This crank turns about the shoulder axis of a heavy robot arm and moves the elbow through a rod. With y along that axis from the arm's middle plane, a reducer drives it at y = 505 with up to 252 kN m, through a Ø280 × 10 pilot, 24 M30 screws on Ø390 and four Ø25 dowels on Ø320; a 460 × 580 × 56 ball bearing between y = 446 and 502 carries a leg of the lower arm on the crank, that leg's inner face is at y = 435, and the arm's arch leaves 368 mm above the axis. A 2.1 t balance weight with the rod's fork joins it on the plane y = 260, from 1,020 to 1,300 mm behind the axis, and the rod pulls with 116 kN at 1,460 mm behind and y = −76, up to 60° off square. At zero, a Ø10 gauge reaches from the turret's cheek into the crank's outer face, 490 mm behind the axis and 40 mm above it; 30 are made a year, in a foundry that pours iron only to 60 mm sections.

The rod pulls far to one side of the arm, so sideways bending decides the section. At 60° off square, 100 kN acts along the crank, 0.4 m from the middle of its thickness: 40 kN m. I make the arm 120 mm thick. Just ahead of the weight it is about 300 mm deep and sees some 56 MPa from this, and 14 from the pull across it, with about 20 of shear from the twist.

120 mm is twice what the foundry pours in iron, so the crank is a steel sand casting. Toward the hub the arm deepens in hollow curves.

The hub is a disc of 340 mm radius at its rim, 7 mm off the leg. If it were a dish that narrows toward the arm, its rim would overhang the arm's outer face by some 15 mm, in a sharp corner from which the pattern can't be drawn. So its flank runs straight to the inner face, where it is 4 mm wider for draft and 24 mm inside the arch, and the whole outside draws toward the reducer. A 15 mm round joins the flank to the arm's outer face, and ends 8 mm inside the arch. Beyond the rim a Ø460 journal is machined from the bearing's shoulder to the reducer's face, in line with the pilot bore. The hub's middle is cored from the reducer's side and keeps a floor of 40 mm along the axis, which is 34 mm thick where it slopes most. Sixteen M20 screws, sunk 22 mm into the outer face, and four Ø25 dowels hold the weight.

The part in CadQuery (millimetres):

```python
"""Crank."""

import math
import cadquery as cq

DRAFT = 1.2  # degrees, on all castings
LEAD = 1  # lead-in chamfer of bores, spigots and shafts
M20_CLEAR, M20_SINK = 22, 33
M30_D, M30_PITCH = 30, 3.5
LARGE_DOWEL_D, LARGE_DOWEL_L = 25, 60
ZERO_D, ZERO_DEPTH = 10, 12  # each axis has a reamed hole in both its links; a gauge enters the pair at zero, to master the encoder


def polar(radius, angle, about=(0, 0)):
    return about[0] + radius * math.cos(angle), about[1] + radius * math.sin(angle)


def grid(us, vs):
    return tuple((u, v) for u in us for v in vs)


def belt(plane, *circles, grow=0):
    """The outline that wraps circles (x, y, r) anticlockwise; a negative r is a hollow arc."""
    circles = [((x, y), r + grow) for x, y, r in circles]
    normals = []
    for (a, ra), (b, rb) in zip(circles, circles[1:] + circles[:1]):
        normals.append(math.atan2(b[1] - a[1], b[0] - a[0]) - math.acos((ra - rb) / math.dist(a, b)))
    wrap = plane
    for k, (centre, r) in enumerate(circles):
        sweep = (normals[k] - normals[k - 1]) % math.tau if r > 0 else -((normals[k - 1] - normals[k]) % math.tau)
        start, middle, end = (polar(r, normals[k - 1] + sweep * f, centre) for f in (0, 0.5, 1))
        wrap = wrap.lineTo(*start) if k else wrap.moveTo(*start)
        wrap = wrap.threePointArc(middle, end)
    return wrap.close()


def lathed(*profile):
    """Revolves the profile of (radius, y) about the y axis."""
    return cq.Workplane("XY").polyline(profile).close().revolve(360, (0, 0, 0), (0, 1, 0))


A3_ZERO = (-490, 40)
FAR_LEG_OUT = 502
OUTPUT_Y = 505
CRANK_IN, CRANK_ARM_OUT, CRANK_HUB_OUT, CRANK_HUB_R = 260, 380, 428, 340
CRANK_ROOT_R = 272  # the arm's outline wraps this circle, inside the hub
CRANK_FACE = ((-420, CRANK_IN), (-130, CRANK_IN), (90, 392), (420, 424))  # x and y: its inner face sweeps from the arm out to the hub's rim
CRANK_FACE_R = 300
CRANK = ((0, 0, CRANK_ROOT_R), (-520, 590, -400), (-1262, 50, 40), (-1262, -124, 40), (-620, -600, -400))
CRANK_COLLAR_R = 248
B61892_BORE, B61892_WIDTH = 460, 56
PILOT_D, PILOT_DEPTH = 280, 10
CARRIER_TAP = 220 - 175 + 2 * M30_PITCH
WEIGHT_COLUMNS, WEIGHT_ROWS = range(-1266, -1057, 52), range(-131, 32, 54)
WEIGHT_DOWELS = grid(WEIGHT_COLUMNS[::4], WEIGHT_ROWS[1:3])
WEIGHT_SCREWS = tuple(spot for spot in grid(WEIGHT_COLUMNS, WEIGHT_ROWS) if spot not in WEIGHT_DOWELS)
WEIGHT_GRIP = 98  # from under the head to the tapped face


def inside_crank(grow=0):
    """What lies between the legs, up to the crank's inner face."""
    corners = [(CRANK_FACE[0][0], 0), *((x, y + grow) for x, y in CRANK_FACE), (CRANK_FACE[-1][0], 0)]
    return (
        cq.Workplane("XY", origin=(0, 0, -CRANK_HUB_R - 10))
        .polyline(corners).close()
        .extrude(2 * CRANK_HUB_R + 20)
        .edges("|Z").filter(lambda e: abs(e.Center().x) < 400)
        .fillet(CRANK_FACE_R)
    )


def crank_arm(out, grow=0):
    """The arm's outline, drafted from the inner face to y = out."""
    plane = cq.Workplane("XZ", origin=(0, -CRANK_IN, 0))
    return belt(plane, *CRANK, grow=grow).extrude(out - CRANK_IN, taper=DRAFT).mirror("XZ")


def crank_skin():
    arm = crank_arm(CRANK_ARM_OUT).faces(">Y").edges().fillet(10)
    hub = lathed(
        (0, CRANK_IN), (CRANK_HUB_R + 4, CRANK_IN),
        (CRANK_HUB_R + 0.07, CRANK_HUB_OUT - 2.93), (CRANK_HUB_R - 2.93, CRANK_HUB_OUT),
        (CRANK_COLLAR_R + 1, CRANK_HUB_OUT), (CRANK_COLLAR_R - 1, OUTPUT_Y), (0, OUTPUT_Y),
    )
    # the round between the hub's flank and the arm's outer face
    foot = lathed(
        (0, CRANK_ARM_OUT - 12), (CRANK_HUB_R + 48, CRANK_ARM_OUT - 12), (CRANK_HUB_R + 28, CRANK_ARM_OUT - 1),
        (CRANK_HUB_R + 3, CRANK_ARM_OUT + 2), (CRANK_HUB_R - 1, CRANK_ARM_OUT + 32), (0, CRANK_ARM_OUT + 32),
    ).edges(cq.selectors.RadiusNthSelector(1)).fillet(15)
    foot = crank_arm(CRANK_HUB_OUT, grow=-1).intersect(foot)
    return arm.union(hub).union(foot).cut(inside_crank())


def crank_room():
    room = lathed((0, CRANK_IN), (128, CRANK_IN), (132, OUTPUT_Y + 30), (0, OUTPUT_Y + 30))
    return room.cut(inside_crank(40))


def make_crank():
    crank = crank_skin().cut(crank_room())

    # the bearing's spigot
    r, outer, foot_y = B61892_BORE / 2, CRANK_COLLAR_R + 3, FAR_LEG_OUT - B61892_WIDTH
    crank = crank.cut(lathed((r - LEAD, OUTPUT_Y), (r, OUTPUT_Y - LEAD), (r, foot_y), (outer, foot_y), (outer, OUTPUT_Y)))

    # the pilot, threads and dowel holes for a shoulder reducer's carrier
    r, floor_y = PILOT_D / 2, OUTPUT_Y - PILOT_DEPTH - 2
    crank = crank.cut(lathed((0, OUTPUT_Y), (r + LEAD, OUTPUT_Y), (r, OUTPUT_Y - LEAD), (r, floor_y), (0, floor_y)))
    output = cq.Workplane("ZX", origin=(0, OUTPUT_Y, 0))
    dowel_depth = LARGE_DOWEL_L / 2 + 2
    crank = (
        crank.copyWorkplane(output)
        .polarArray(390 / 2, 7.5, 360, 24)
        .cboreHole(M30_D - M30_PITCH, M30_D, CARRIER_TAP, CARRIER_TAP + 3 * M30_PITCH)
        .copyWorkplane(output)
        .polarArray(320 / 2, 0, 360, 4)
        .cskHole(LARGE_DOWEL_D, LARGE_DOWEL_D + LEAD, 90, dowel_depth)
    )

    # the arm's zero hole, and the weight's screws and dowels
    arm_out = cq.Workplane("ZX", origin=(0, CRANK_ARM_OUT, 0))
    return (
        crank.copyWorkplane(arm_out)
        .pushPoints([A3_ZERO[::-1]])
        .cskHole(ZERO_D, ZERO_D + LEAD, 90, ZERO_DEPTH)
        .copyWorkplane(arm_out)
        .pushPoints([(z, x) for x, z in WEIGHT_SCREWS])
        .cboreHole(M20_CLEAR, M20_SINK, CRANK_ARM_OUT - CRANK_IN - WEIGHT_GRIP)
        .copyWorkplane(cq.Workplane("XZ", origin=(0, CRANK_IN, 0)))
        .pushPoints(WEIGHT_DOWELS)
        .cskHole(LARGE_DOWEL_D, LARGE_DOWEL_D + LEAD, 90, dowel_depth)
    )


result = make_crank()
```
